In a flooded thruster motor, one piece has to join shaft, magnet bell and propeller. Distances run from the propeller's seat back into the motor.

- Shaft: 3.98 mm, with a 4.02 mm seat over the 6 mm next to the propeller and a 4.8 mm head beyond it.
- Magnet bell: bore 19.4 mm, outside 21 mm, open end at 13.5 mm. It turns in a 22 mm bore.
- Thrust bearing: a polymer flange 9.5 mm across, its face at 16.25 mm.
- A fixed collar of 15.6 mm bore surrounds the piece from 1.5 to 3.5 mm. Line and coarse sand must stay out there.
- Propeller: two M2 screws, 9.6 mm apart, that reach in 4 mm.
- Torque up to 0.15 N m, thrust 21 N either way, 5,500 rpm, fresh and sea water.
- 3,000 a year.

All the interfaces are round and share one axis, so I turn the piece from 6061-T6 in one length of 16.2 mm and bore it 4 H7 for a press fit on the shaft's seat. That leaves 0.05 mm to the thrust bearing. Against the stainless shaft bare aluminium would corrode in sea water, so the piece is anodised, and the bore is 4 H7 after that.

The inner end is 19.34 mm across and enters the bell with 0.03 mm all round for adhesive. A 21 mm flange stops against the bell's rim and squares it. The bond carries little: 0.15 N m at 9.7 mm radius is 15 N on about 145 mm².

From the flange a 15 mm neck runs out through the fixed collar. The gap of 0.3 mm keeps out coarse sand and thicker line without a rubbing seal. Line thinner than the gap, such as fishing line of 0.2 mm, can still creep in and wind round the neck, so as drawn the piece misses the brief's need to keep line out. To meet it, the fixed collar must get a light rubber lip that touches the neck all round. Without the lip, propeller and collar must both come off to clear such line.

The M2 threads are blind and 5 mm deep. On their 9.6 mm spacing they sit in the middle of the neck's wall, with 1.8 mm of metal inside and 1.7 outside. Each takes about 16 N at peak torque.

CAD program (CadQuery, mm):

```python
"""Rotor hub. Z runs along the shaft toward the propeller, whose seat lies at z = -9.5; the brief's distances run from there toward -Z."""

import cadquery as cq

SIDES = (1, -1)  # either side of the axis
COARSE = {2: 0.4, 2.5: 0.45, 3: 0.5, 4: 0.7}
PROP_SEAT = -9.5
PROP_SCREW_R = {1: 4.8, -1: 5.5}  # by hand, so that a propeller fits only its own hub
SLEEVE_FLANGE = 0.75
TUBE_TOP = -26.5
HUB_FROM = TUBE_TOP + SLEEVE_FLANGE + 0.05
ROTOR_HUB = [
    (9.37, HUB_FROM), (9.67, HUB_FROM + 0.3), (9.67, -23), (10.5, -23), (10.5, -21.5), (7.5, -21.5), (7.5, PROP_SEAT - 0.3), (7.2, PROP_SEAT),
    (2, PROP_SEAT), (2, HUB_FROM)]

d, depth = 2, 5
pitch = COARSE[d]
ROTOR_HUB_HOLES = [(s * PROP_SCREW_R[1], 0) for s in SIDES]

piece = cq.Workplane("XZ").polyline(ROTOR_HUB).close().revolve(360, (0, 0, 0), (0, 1, 0))

# threaded length, then the tap drill's run-out below it
seat = cq.Workplane("XY", origin=(0, 0, PROP_SEAT)).pushPoints(ROTOR_HUB_HOLES)
result = (
    piece
    .cut(seat.circle(d / 2).extrude(-depth))
    .cut(seat.circle((d - pitch) / 2).extrude(-(depth + 1.6 * pitch)))
)
```
